A work seat turns on a 40 mm spigot, and this piece is the fixed post that the spigot turns in. It stands through a steel cross-beam 40 mm high. Measured from the beam's top, the seat's turning disc rests 132 mm above, on the flange of a plastic bush. Two such bushes are used, 44 mm outside, 28 mm deep below a flange 2 mm thick and 52 mm across. A latch plate is welded round the post just below its upper end. A rider who lies down puts 1,200 N at 320 mm from the axis and 100 N at 650 mm. Rain gets in from above, and crops pass 15 mm or more below the beam. Forty a year.

The rider's load is mostly a tilting moment: 1,200 x 0.32 + 100 x 0.65 = about 450 N m. Two bushes far apart carry it best, so the post runs the full height, 174 mm, from 4 mm below the beam to 130 mm above it. The bushes' middles are then 146 mm apart. Each takes 3.1 kN, or 2.8 MPa on 40 x 28 mm.

I make it from S355 tube, 54 mm outside with a 6 mm wall. At the beam's top the upper bush's 3.1 kN, 116 mm higher, gives about 37 MPa (9,800 mm³), so the wall serves the bush seats and the welds more than strength.

Each end has a 44 mm seat, 30 mm deep, with a small lead-in for pressing. The seats are bored after the post is welded in, because welding would pull them out of line. The lower bush and the spigot fill the tube's lower end but for a running gap of 0.04 mm, so rain that gets in would stand above a plain bush. Before the lower bush is pressed in, the fitter therefore files a groove 3 mm wide and 1 mm deep down the whole length of its bore, and on across the flange to its edge, because the spigot's retaining ring sits only 0.5 mm below the flange. The groove leaves 1 mm of the bush's 2 mm wall, and is set to the left or right, clear of the load of a rider who lies forward.

The part in FreeCAD (millimetres):

```python
"""Seat socket, upright, drawn from its lower end at z = 0, which lies 44 below the beam's top. ARM_TOP (the beam's top) and SOCKET_Z are heights above the ground."""

import FreeCAD as App
import Part
from FreeCAD import Vector

CARRIAGE_BORE = 44
ARM_H = 60
CRADLE_Z = 240
ARM_TOP = CRADLE_Z + ARM_H / 2
SEAT_BEAM_H = 40
SOCKET_D, SOCKET_WALL, SOCKET_Z, PIVOT_BUSH_L = 54, 6, (ARM_TOP - SEAT_BEAM_H - 4, 400), 28

d = SOCKET_D
wall = SOCKET_WALL
length = SOCKET_Z[1] - SOCKET_Z[0]
deep = PIVOT_BUSH_L + 2  # rain drains through a groove filed in the lower bush before it is pressed in

r, bore, seat = d / 2, d / 2 - wall, CARRIAGE_BORE / 2

socket = Part.makeCylinder(r, length).cut(Part.makeCylinder(bore, length))
for z in (0, length - deep):
    socket = socket.cut(Part.makeCylinder(seat, deep, Vector(0, 0, z)))

# the inner and outer rims of both ends
rims = [e for e in socket.Edges if min(abs(e.CenterOfMass.z), abs(e.CenterOfMass.z - length)) < 0.01]
result = socket.makeChamfer(0.5, rims)
Part.show(result)
```
